- Job: close the lower end of a spray head's housing, round its motor.
- Heights are measured down from the rim of the cap above, which is 60 mm across.
- Motor: sealed, 55.2 mm diameter, ending at 18 mm with a 4 mm edge radius. A neck of 31 mm diameter goes on down from there.
- Three M3 threads in the motor's side, at 10 mm, 120° apart. One of these screws also holds the lug of a feed pipe against the outside.
- A tubular barrel, 36 mm across, begins at 20 mm.
- The motor drives a disc at 14,000 rpm, so there is steady vibration. Spray liquid runs down the outside.
- It comes off downwards for service.
- 600 a year.

A shallow round cup covers the motor's end and carries on the cap's 60 mm outline. Glass-filled nylon keeps it stiff under vibration, and injection moulding gives its whole form in one shot.

Wall and floor are both 2 mm, so it cools evenly. The floor lies between the motor's end at 18 mm and the barrel at 20 mm. The outside narrows by 0.3 mm in radius over its height, which is the draft it needs to leave the mould. The rim stops 0.5 mm short of the cap, so the two never fight over which one seats.

The hole in the floor is 31.4 mm, a clearance of 0.2 mm all round the motor's neck. Inside, a 3 mm corner radius clears the motor's 4 mm edge.

The three 3.4 mm side holes lie across the mould's opening. They are drilled in a jig afterwards, which saves three slides.

The model, in build123d:

```python
"""Nozzle bowl. z points up, and the cap's rim, from which the brief measures down, lies at z = -264."""

from collections import namedtuple
from math import acos, cos, radians, sin, tan
from build123d import *

CLEAR = {3: 3.4, 4: 4.5, 5: 5.5, 6: 6.6, 8: 8.4}
CAP_RIM = -264
BOWL_FLOOR = -284
HOUSING_D = 60
BOWL_RIM = CAP_RIM - 0.5
BOWL_SCREW_Z = -274
HEAD_SCREWS = (330, 90, 210)  # round the head; the first also holds the feed pipe
CUT = Mode.SUBTRACT
Z = Vector(0, 0, 1)
HERE = Location()
Bore = namedtuple("Bore", "at along d depth kind", defaults=("drill",))  # kind: drill, ream, tap or blind


def point(frame, *at):
    return (frame * Pos(Vector(*at))).position


def way(frame, direction):
    return point(frame, direction) - frame.position


def polar(r, angle):
    return r * cos(radians(angle)), r * sin(radians(angle))


def corners_of(corners):
    """Each corner of an outline with the ways to its neighbours and its radius."""
    spots = [Vector(c[0], c[1]) for c in corners]
    for k, c in enumerate(corners):
        yield spots[k], (spots[k - 1] - spots[k]).normalized(), (spots[(k + 1) % len(spots)] - spots[k]).normalized(), c[2] if len(c) > 2 else 0


def sketch(corners, axis="z", level=0):
    """A face from corners (a, b) or (a, b, radius): (x, y) across z, (x, z) across y, (y, z) across x."""
    lift = lambda p: Vector({"z": (p.X, p.Y, level), "y": (p.X, level, p.Y), "x": (level, p.X, p.Y)}[axis])
    bends = []
    for p, back, on, r in corners_of(corners):
        half = acos(max(-1, back.dot(on))) / 2
        bends.append([lift(q) for q in ((p + back * (r / tan(half)), p + (back + on).normalized() * (r / sin(half) - r), p + on * (r / tan(half))) if r else (p,))])
    edges = []
    for bend, following in zip(bends, bends[1:] + bends[:1]):
        if len(bend) == 3:
            edges.append(Edge.make_three_point_arc(*bend))
        if (following[0] - bend[-1]).length > 1e-6:
            edges.append(Edge.make_line(bend[-1], following[0]))
    return Face(Wire(edges))


def turned(profile, origin=(0, 0, 0), along=Z, mode=Mode.ADD, at=HERE):
    """A revolve of corners (radius, height) about an axis."""
    place = at * Plane(origin=origin, z_dir=along).location
    revolve(place * sketch(profile, "y"), Axis(place.position, way(place, Z)), mode=mode)


def drill(bores):
    add([Solid.make_cylinder(b.d / 2, b.depth, Plane(origin=b.at, z_dir=b.along)) for b in bores], mode=CUT)


def radial(r, z, d, depth, kind="drill"):
    return [Bore((*polar(r, a), z), (*polar(-1, a), 0), d, depth, kind) for a in HEAD_SCREWS]


BOWL_R = HOUSING_D / 2 - 0.12
BOWL_BORES = radial(BOWL_R, BOWL_SCREW_Z, CLEAR[3], 3)
drilled = True

r = HOUSING_D / 2
with BuildPart() as bowl:
    turned([(r, BOWL_RIM), (r - 0.3, BOWL_FLOOR, 5), (15.7, BOWL_FLOOR), (15.7, BOWL_FLOOR + 2), (r - 2.3, BOWL_FLOOR + 2, 3), (r - 2, BOWL_RIM)])
    if drilled:
        drill(BOWL_BORES)

result = bowl.part
```
